A thumb pushes this button down 6 mm to throw the tips off a pipette, with up to 45 N when they sit too tight. Datum: the axis of the round hole in the handle's cover, at the height where the return spring ends at rest; z up, x to the right.

The hole is 11 mm across, and the cover around it stays below z = 10. The button drives a steel rod, 3 mm across, which stands at x = 1.7 and ends at z = 18.5. The return spring, 4.8 across, sits around the rod and pushes the button up from z = 0. A rib inside the handle, right of x = 0.1 and with its top at z = −6, must end the travel. The button goes on last, from above, and has to stay on. Ethanol wipes; 5,000 a year.

The button slides in a plastic hole under a sideways thumb, so I take acetal, injection moulded, with the parting round the cap.

A stem 10.6 mm across fills the hole with 0.2 to 0.38 mm to spare all round, which guides the button. It runs from the spring's end at z = 0 up to 18.5, and its lower face lands on the rib after 6 mm. The cap is 13.3 mm wide and slightly domed; fully pressed, its underside is still at 12.5, clear of the cover.

The rod's seat is drilled to 2.95 mm, 18.5 deep, because a cored hole would taper and lose its grip on the rod. The rod's end meets the closed cap, 2.3 mm thick, so the thumb's force doesn't hang on the press fit. Solid acetal this thick would sink, so the side away from the rod is cored out. That leaves walls of 1.2 to 1.6 mm outside and 1.2 to 1.4 mm beside the seat. The rod's side would still be moulded over 6 mm thick and sink, so a pin in the mould must first leave the seat 2.5 to 2.8 mm across, and the drill only opens it to 2.95. The thickest places are then about 4 mm, in front of the seat and behind it, where a slight hollow in the stem does no harm.

CAD program (build123d, mm):

```python
"""Ejector button."""

from build123d import *

ROD_X = 14.6
ROD_L = 99.5
BUTTON_X, BUTTON_D, BUTTON_AT, BUTTON_H, BUTTON_SEAT = 12.9, 10.6, 81, 20.8, 2.95


def turned(*points):
    """A profile of (r, z) points, revolved about Z."""
    with BuildPart() as solid:
        with BuildSketch(Plane.XZ):
            Polygon(*points, align=None)
        revolve(axis=Axis.Z)
    return solid.part


def slab(plane, points, start, end, taper=0):
    """A polygon on the plane, extruded between two offsets."""
    return extrude(plane.offset(start) * Face(Wire.make_polygon(points)), end - start, plane.z_dir, taper=taper, mode=Mode.PRIVATE)


def bore(x, y, d, z0, z1):
    return Solid.make_cylinder(d / 2, z1 - z0, Plane((x, y, z0)))


r, cap = BUTTON_D / 2, ROD_L - BUTTON_AT
with BuildPart() as button:
    with BuildSketch(Plane.XZ):
        with BuildLine():
            Polyline((0, BUTTON_H), (0, 0), (r - 0.18, 0), (r, cap), (6.3, cap))
            RadiusArc((6.3, cap), (6.3, cap + 1.5), -1)
            TangentArc((0, BUTTON_H), (6.3, cap + 1.5), tangent=(1, 0))
        make_face()
    revolve(axis=Axis.Z)
    add(bore(ROD_X - BUTTON_X, 0, BUTTON_SEAT, 0, cap), mode=Mode.SUBTRACT)
    add(turned((0, 0), (3.9, 0), (3.7, cap), (0, cap)) & slab(Plane.XZ, [(-5, 0), (-1, 0), (-1.2, cap), (-5, cap)], -5, 5), mode=Mode.SUBTRACT)  # cored out

result = button.part
```
